This plate is the backbone of a 146 g camera quadcopter; 300 are needed a year. Datum: plate centre, x right, y to the tail, in mm.

- Motors at (±29, ±29): four M2 screws on a 9 circle, in line with x and y. A 3 mm clip and the shaft's end stand up to 0.9 out of each base.
- Propellers, 45 across, draw air through the plate at up to 50,000 rpm.
- M2 posts to a second plate: (±53.7, ±22.8), (±42.5, ±50.6), (±30.2, 0), (±8.8, 46.2), (±9.8, -51).
- Circuit board: M2 at 18.03 from the centre on both axes; a fingertip must reach its underside.
- Camera mount: M2 at (0, -29.5).
- A tilting lens, 7.8 across, dips 0.9 below the motors' face near y = -54.
- A plug holder sits at the tail, to y = 52.4; its plug passes beyond y = 56.
- Wall bumps at 1.5 m/s. Low price matters; mass is less tight.

The plate has to be stiff round the motors and open everywhere else. I rout it from 2 mm aluminium 7075-T6: most of the blank becomes chips, which makes carbon sheet dear.

Each motor sits on a 13.2 mm pad held by one 3.8 mm arm towards the centre and three 1.8 mm spokes. Two of the spokes run straight to the corner posts. Together they cover about a tenth of the propeller's annulus. I estimate the pad's first frequency at 1,350 Hz, above the 833 Hz of top speed; a tap test must confirm it. A 4 mm hole in each pad clears the shaft clip.

Rings 2.2 mm wide join the spokes and posts. A rounded 24 mm square window, turned 45 degrees, opens the board's underside and leaves 2.7 mm of metal to the board's screw holes. The nose is notched 14.2 mm wide for the lens, and a tongue to y = 55.5 seats the plug holder. Inside corners are at least 0.9 mm in radius, so a small cutter does everything in one set-up.

The model, in FreeCAD:

```python
"""Main plate."""

import math

import FreeCAD as App
import Part
from FreeCAD import Vector

MOTOR_XY = 29  # 82 on the diagonal
MAIN_T = 2
M2_CLEAR = 2.2
ROUTED_R = 0.9  # least inside corner of the plates
MAIN_RING = (23.5, 25.7)  # inner and outer radius
POST_CIRCLE, POST_ANGLES, POST_PAD_R = 25.5, (-14, 58), 2.3
SPOKE_ANGLES, SPOKE_W = (*POST_ANGLES, 130), 1.8
ARM_ANGLE, ARM_W = 225, 3.8
MOTOR_PAD_R, MOTOR_PCD, MOTOR_RELIEF = 6.6, 9, 4
SIDE_BAR = (48.3, 50.9)  # inner and outer x
WAIST_X, WAIST_PAD_R = 30.2, 3.3
WAIST_WINDOW = (20.5, 27.6)
TAIL_POST, NOSE_POST, SPARE_HOLE_Y = (8.8, 46.2), (9.8, -51), -47.4
NOSE_BRIDGE = (-43.6, -39.5)
NOSE_EDGE = -54.6
NOTCH_W = 14.2
MAIN_TAIL_EDGE, TONGUE_W, TONGUE_END = 49, 17.4, 55.5
SPINE_WINDOWS = [(-26, 6, -21.5, 6), (-41, 9.4, -32.5, 7), (41, 11, 48, 11)]  # y and width at each end
BAND_WINDOW = (22, 38.5)  # its sides follow the rings
CENTRE_WINDOW, CENTRE_WINDOW_R = 24, 6.5  # a finger reaches the board's underside through it
MOUNT_SCREW_Y = -29.5
ROTORS = [  # name, side in x, side in y, sense seen from +z, blade angle, bell angle
    ("front right", 1, -1, 1, 0, 100),
    ("front left", -1, -1, -1, -3, 93),
    ("rear left", -1, 1, 1, 43, 60),
    ("rear right", 1, 1, -1, 23, 98),
]
BOARD_PATTERN = 25.5
BOARD_HOLE_R = BOARD_PATTERN / math.sqrt(2)
QUARTERS = [(sx, sy) for _, sx, sy, *_ in ROTORS]
MOTORS = [(sx * MOTOR_XY, sy * MOTOR_XY) for sx, sy in QUARTERS]
BOARD_SCREWS = [(BOARD_HOLE_R, 0), (0, BOARD_HOLE_R), (-BOARD_HOLE_R, 0), (0, -BOARD_HOLE_R)]

ORIGIN, X_DIR, Y_DIR, Z_DIR = Vector(0, 0, 0), Vector(1, 0, 0), Vector(0, 1, 0), Vector(0, 0, 1)


def polar(radius, angle):
    return radius * math.cos(math.radians(angle)), radius * math.sin(math.radians(angle))


def from_motor(radius, angle, sx=1, sy=1):
    """A point at radius and angle from the rear right motor, mirrored into a quarter."""
    x, y = polar(radius, angle)
    return sx * (MOTOR_XY + x), sy * (MOTOR_XY + y)


def pair(x, y):
    return [(x, y), (-x, y)]


CORNER_POSTS = [from_motor(POST_CIRCLE, a, *q) for q in QUARTERS for a in POST_ANGLES]
POSTS = CORNER_POSTS + pair(WAIST_X, 0) + pair(*TAIL_POST) + pair(*NOSE_POST)
MOTOR_SCREWS = [from_motor(MOTOR_PCD / 2, ARM_ANGLE + 45 + 90 * k, *q) for q in QUARTERS for k in range(4)]


def strip(x0, x1, y0, y1):
    """A box between two x and two y, as thick as the plate."""
    return Part.makeBox(x1 - x0, y1 - y0, MAIN_T, Vector(x0, y0, 0))


def disc(x, y, radius):
    """A cylinder as thick as the plate, its seam turned towards the plate's centre."""
    centre = Vector(x, y, 0)
    cylinder = Part.makeCylinder(radius, MAIN_T, centre)
    cylinder.rotate(centre, Z_DIR, math.degrees(math.atan2(-y, -x)))
    return cylinder


def corners(solid):
    """The upright edges at which a solid's outline has a kink."""
    found = []
    for edge in solid.Edges:
        if edge.BoundBox.ZLength < MAIN_T / 2:
            continue
        middle = edge.CenterOfMass
        faces = solid.ancestorsOfType(edge, Part.Face)
        normals = [f.normalAt(*f.Surface.parameter(middle)) for f in faces]
        if len(normals) == 2 and normals[0].cross(normals[1]).Length > 0.01:
            found.append(edge)
    return found


def rounded(shape, radius):
    """The solids of a shape, with their upright corners filleted."""
    return [solid.makeFillet(radius, corners(solid)) for solid in shape.Solids]


def four_ways(solids):
    """The solids of the rear right quarter and their three mirror images."""
    half = solids + [s.mirror(ORIGIN, X_DIR) for s in solids]
    return half + [s.mirror(ORIGIN, Y_DIR) for s in half]


def rotor_windows():
    """The four openings round one motor pad, between its arm and three spokes."""
    kept = [disc(MOTOR_XY, MOTOR_XY, MOTOR_PAD_R)]
    for angle, width in [*((a, SPOKE_W) for a in SPOKE_ANGLES), (ARM_ANGLE, ARM_W)]:
        spoke = strip(0, MAIN_RING[1], -width / 2, width / 2)
        spoke.rotate(ORIGIN, Z_DIR, angle)
        spoke.translate(Vector(MOTOR_XY, MOTOR_XY, 0))
        kept.append(spoke)
    windows = disc(MOTOR_XY, MOTOR_XY, MAIN_RING[0]).cut(kept).removeSplitter()
    return rounded(windows, 1.2)


def between_rings(x0, x1, radius):
    """An opening from x0 to x1 between the two rings of the right side."""
    window = strip(x0, x1, -MOTOR_XY / 2, MOTOR_XY / 2)
    window = window.cut([disc(MOTOR_XY, MOTOR_XY, radius), disc(MOTOR_XY, -MOTOR_XY, radius)])
    return rounded(window, ROUTED_R)


def spine_windows():
    band = strip(-MOTOR_XY / 2, MOTOR_XY / 2, *BAND_WINDOW)
    band = band.cut([disc(x, y, MAIN_RING[1]) for x, y in pair(MOTOR_XY, MOTOR_XY)])
    windows = rounded(band, ROUTED_R)
    for y0, w0, y1, w1 in SPINE_WINDOWS:
        points = [(-w0 / 2, y0), (w0 / 2, y0), (w1 / 2, y1), (-w1 / 2, y1), (-w0 / 2, y0)]
        profile = Part.Face(Part.makePolygon([Vector(x, y, 0) for x, y in points]))
        windows += rounded(profile.extrude(Vector(0, 0, MAIN_T)), ROUTED_R)
    return windows


def nose():
    """The two front rings, filled, and all that lies between them."""
    x, r = MOTOR_XY, MAIN_RING[1]
    front, back = -MOTOR_XY - r, -MOTOR_XY + r
    wire = Part.Wire([
        Part.LineSegment(Vector(-x, front, 0), Vector(x, front, 0)).toShape(),
        Part.Arc(Vector(x, front, 0), Vector(x + r, -MOTOR_XY, 0), Vector(x, back, 0)).toShape(),
        Part.LineSegment(Vector(x, back, 0), Vector(-x, back, 0)).toShape(),
        Part.Arc(Vector(-x, back, 0), Vector(-x - r, -MOTOR_XY, 0), Vector(-x, front, 0)).toShape(),
    ])
    return Part.Face(wire).extrude(Vector(0, 0, MAIN_T))


windows = four_ways(rotor_windows())
webs = between_rings(*WAIST_WINDOW, MAIN_RING[1]) + between_rings(WAIST_X + WAIST_PAD_R, SIDE_BAR[0], MAIN_RING[1])
webs += [web.mirror(ORIGIN, X_DIR) for web in webs]
spine = spine_windows()

outline = nose().fuse([
    *(disc(x, y, MAIN_RING[1]) for x, y in pair(MOTOR_XY, MOTOR_XY)),
    strip(-SIDE_BAR[1], SIDE_BAR[1], -MOTOR_XY, MOTOR_XY),
    strip(-MOTOR_XY, MOTOR_XY, 0, MAIN_TAIL_EDGE),
    strip(-TONGUE_W / 2, TONGUE_W / 2, 0, TONGUE_END),  # seats the plug holder
])
outline = outline.removeSplitter()
outline = outline.cut(strip(-NOTCH_W / 2, NOTCH_W / 2, 2 * NOSE_EDGE, NOSE_BRIDGE[0]))
outline = outline.fuse([disc(x, y, POST_PAD_R) for x, y in CORNER_POSTS]).removeSplitter()
plate = rounded(outline, 1.2)[0]

half = CENTRE_WINDOW / 2
centre_window = rounded(strip(-half, half, -half, half), CENTRE_WINDOW_R)[0]
centre_window.rotate(ORIGIN, Z_DIR, 45)
plate = plate.cut(windows + spine + webs + [centre_window])

screws = [*POSTS, *MOTOR_SCREWS, *BOARD_SCREWS, (0, MOUNT_SCREW_Y), *pair(NOSE_POST[0], SPARE_HOLE_Y)]
holes = [Part.makeCylinder(M2_CLEAR / 2, MAIN_T, Vector(x, y, 0)) for x, y in screws]
holes += [Part.makeCylinder(MOTOR_RELIEF / 2, MAIN_T, Vector(x, y, 0)) for x, y in MOTORS]
plate = plate.cut(holes)

result = plate
Part.show(result)
```
